- Holds a small click switch on the palm side of the index finger of a knitted glove. Closing the hand presses it.
- Datum: the cloth under the switch's middle.
- Switch: 6 x 6 mm and 3.5 mm high, with a 3.5 mm button whose top is 7 mm up. Its solder tags span 9 mm along the finger.
- Lead: 2 mm across, leaving toward the wrist. A stop moulded on it, 5.6 mm wide, 2.5 mm long and 3.2 mm high, must take any tug before the tags do. Switch and stop are both glued into the housing.
- The finger of the glove is 23 mm wide, and its cloth stretches.
- Nothing sharp may face the palm.
- 60,000 a year.

I make it a small ABS cap, open toward the cloth, so that switch and lead drop in from below. The room inside is 6.2 x 17.6 x 3.5 mm, long enough for the tags and for the lead's stop behind them. The lead leaves through a notch 2.8 mm wide at its foot. The 5.6 mm stop can't follow, so a tug ends at the wall.

The walls are 1.2 mm. The top edge is rounded to the same radius, as it faces the palm. It lies 4.7 mm up, so the button stands 2.3 mm proud through a 4 mm hole and is easy to find.

The glue carries a press on the button from the switch into the housing. A flange 13.6 x 22 mm spreads the press on the cloth and stays well inside the finger's width. Six 1 mm holes in it take the sewing thread. Its upper rim, 1.2 mm up, faces the palm too, and left square it would be a sharp edge there, so it has a radius of 0.5 mm. That radius also sets the flange's length: at 20.8 mm its two ends would stand only 0.3 mm out from the cap, too little for the radius, and at 22 mm they stand out 0.9 mm. Room, notch and holes all draw one way, so the mould needs no slide.

CAD program (OpenSCAD, mm):

```openscad
// Switch housing. Sewn under a finger by its flange; closing the hand presses the switch's button.

$fn = 96;

DRAFT = 1;
CLICK = [6, 3.5, 9];      // the switch: side, height, span of its tags
CLICK_BUTTON = [3.5, 7];  // its button
CLICK_WALL = 1.2;
CLICK_LONG = 20;
CLICK_FLANGE = 2.5;
CLICK_RIM_R = 0.5;  // on the flange's upper rim, which faces the palm
MIRROR_LEAD = 2;
CLICK_ROOM = [CLICK[0] + 0.2, CLICK_LONG - 2 * CLICK_WALL, CLICK[1]];
ROOM_R = 0.4;  // the room's corners, at its ceiling
eps = 0.01;

// Hulls a child set at the four corners of a rectangle, r in from its sides.
module corners(size, r) {
    hull()
        for (x = [-1, 1], y = [-1, 1])
            translate([x * (size[0] / 2 - r), y * (size[1] / 2 - r), 0])
                children();
}

// A drafted post, r at its foot, with its upper edge rounded by rim.
module post(r, h, draft, rim) {
    steps = 24;
    centre = r - (h - rim) * tan(draft) - rim / cos(draft);
    rotate_extrude()
        polygon(concat(
            [[0, 0], [r, 0]],
            [for (i = [0:steps])
                let (a = draft + (90 - draft) * i / steps)
                [centre + rim * cos(a), h - rim + rim * sin(a)]],
            [[0, h]]
        ));
}

module flange() {  // long enough for its rim's radius at both ends of the cap
    corners([CLICK_ROOM[0] + 2 * (CLICK_WALL + CLICK_FLANGE), CLICK_LONG + 2], 2)
        post(2, CLICK_WALL, 2 * DRAFT, CLICK_RIM_R);
}

module cap() {
    h = CLICK_ROOM[2] + CLICK_WALL;
    corners(CLICK_ROOM, ROOM_R)
        post(ROOM_R + CLICK_WALL + h * tan(DRAFT), h, DRAFT, CLICK_WALL);
}

module room() {
    h = CLICK_ROOM[2] + eps;
    corners(CLICK_ROOM, ROOM_R)
        translate([0, 0, -eps])
            cylinder(h = h, r1 = ROOM_R + h * tan(DRAFT), r2 = ROOM_R);
}

module lead_notch() {
    side = MIRROR_LEAD + 0.8;
    foot = side / 2 + eps / tan(85);
    top = side / 2 - side / tan(85);
    translate([0, -(CLICK_ROOM[1] / 2 - 1), 0])
        rotate([90, 0, 0])
            linear_extrude(2 * CLICK_FLANGE + 1)
                polygon([[-foot, -eps], [foot, -eps], [top, side], [-top, side]]);
}

difference() {
    union() {
        flange();
        cap();
    }
    room();
    lead_notch();
    cylinder(h = CLICK_BUTTON[1], r = CLICK_BUTTON[0] / 2 + 0.25);
    for (x = [-1, 1], y = [-1:1])
        translate([x * (CLICK_ROOM[0] + 2 * CLICK_WALL + CLICK_FLANGE) / 2, y * CLICK_LONG / 3, 0])
            cylinder(h = 3 * CLICK_WALL, r = 0.5, center = true);
}
```
